A short shaft takes the tool axis drive of a robot wrist from a belt pulley to a bevel pinion. All distances run outward from the bevel gears' apex, along the shaft.

- Bevel pinion: 6 mm bore, from 11.4 to 22.5 mm, with a 2.5 mm cross pin at 19.5.
- Two ball bearings, 10 x 22 x 6: at 23 to 29 and 33 to 39 mm. Their inner rings turn with the shaft and are pressed on.
- Lip seal for a 14 mm shaft, 3 mm wide, between them, from 30 to 33 mm. It keeps the gear grease from the belt.
- Pulley: 10 mm bore, hub from 42 to 49.5 mm, with a 3 x 3 x 8 parallel key.

Peak torque is 3.3 N m, reversing, at up to 1,500 rpm. Nothing may come closer to the apex than 10 mm. 300 shafts a year.

The thin end decides the material. At 6 mm, with a 2.5 mm cross hole, the torsion modulus is about π × 6³ / 16 − 6² × 2.5 / 6 = 27 mm³. The peak of 3.3 N m makes that 120 MPa in shear, reversing, so I use quenched and tempered 42CrMo4.

The shaft is 39 mm long. It is turned from both ends, then ground between centres in one setting, which keeps its seats in line. Each end needs a 1 mm centre hole for this, which the program leaves out. The largest diameter is in the middle: a 14 mm land for the lip seal, flanked by 12.5 mm shoulders. One bearing is pressed on from each end against its shoulder. Both seats are ground to 10.01 mm, a light press fit, and the seal land is ground as well, so that the lip doesn't wear.

Outside the bearing the shaft drops to 9.99 mm, so the pulley slides on. Its key seat is 1.8 mm deep and open at the end. The other end is 5.99 mm for the pinion.

CAD program (FreeCAD, mm):

```python
"""Input shaft of J6, the tool axis. It lies along z, with z = 0 at the wrist's centre; the bevel gears' apex is at z = 49."""

import FreeCAD as App
import Part
from FreeCAD import Vector


def steps(*rows, lead=0.5):
    """The contour (radius, level) of rising steps (diameter, from, to), with a lead-in on every outer corner."""
    points = []
    for k, (d, a, b) in enumerate(rows):
        low, high = (n < 0 or n == len(rows) or d - rows[n][0] > 2.4 * lead for n in (k - 1, k + 1))
        points += [(d / 2 - lead, a), (d / 2, a + lead)] if low else [(d / 2, a)]
        points += [(d / 2, b - lead), (d / 2 - lead, b)] if high else [(d / 2, b)]
    return points


def turn(outside):
    points = [(0, outside[0][1]), *outside, (0, outside[-1][1])]
    wire = Part.makePolygon([Vector(r, 0, z) for r, z in points + points[:1]])
    return Part.Face(wire).revolve(Vector(0, 0, 0), Vector(0, 0, 1), 360)


KEY_RISE = {3: 1.2, 5: 2, 6: 2.5, 10: 3}  # DIN 6885 keys by width: how far they stand above the shaft
GEAR_MODULE = 1
SPUR_TEETH = (14, 84)
PINION_AT = (GEAR_MODULE * sum(SPUR_TEETH) / 2, 0)

SHAFT_BEARINGS, SHAFT_SEAL = (72, 82), (14, 22, 3)  # the seal runs between the bearings and keeps the bevels' grease from the belt
J6_SHAFT = steps((5.99, 60, 71.5), (10.01, 71.5, 78), (12.5, 78, 78.6), (SHAFT_SEAL[0], 78.6, 81.4), (12.5, 81.4, SHAFT_BEARINGS[1]),
                 (10.01, SHAFT_BEARINGS[1], 88.5), (9.99, 88.5, 99), lead=0.3)
J6_KEY = (3, 90.5, 98.5)  # width, from, to
BEVEL_PINS = (2.5, 12, 19.5), (3, 14, 13.5)  # diameter, length and distance from the apex, in the bevel pinion and in the wheel

# key seat, round at its lower end and open at the shaft's end
r = J6_KEY[0] / 2
floor = 5 + KEY_RISE[J6_KEY[0]] - J6_KEY[0]
start, end = Vector(floor, -r, J6_KEY[1]), Vector(floor, r, J6_KEY[1])
far_end, far_start = Vector(floor, r, J6_KEY[2] + 2), Vector(floor, -r, J6_KEY[2] + 2)
outline = Part.Wire([
    Part.Arc(start, Vector(floor, 0, J6_KEY[1] - r), end).toShape(),
    Part.LineSegment(end, far_end).toShape(),
    Part.LineSegment(far_end, far_start).toShape(),
    Part.LineSegment(far_start, start).toShape(),
])
J6_KEY_SEAT = Part.Face(outline).extrude(Vector(5.5 - floor, 0, 0))

# pin hole, right through the shaft
J6_SHAFT_PIN = Part.makeCylinder(BEVEL_PINS[0][0] / 2, 8, Vector(-4, 0, PINION_AT[0] + BEVEL_PINS[0][2]), Vector(1, 0, 0))

result = turn(J6_SHAFT).cut(J6_KEY_SEAT).cut(J6_SHAFT_PIN)
Part.show(result)
```
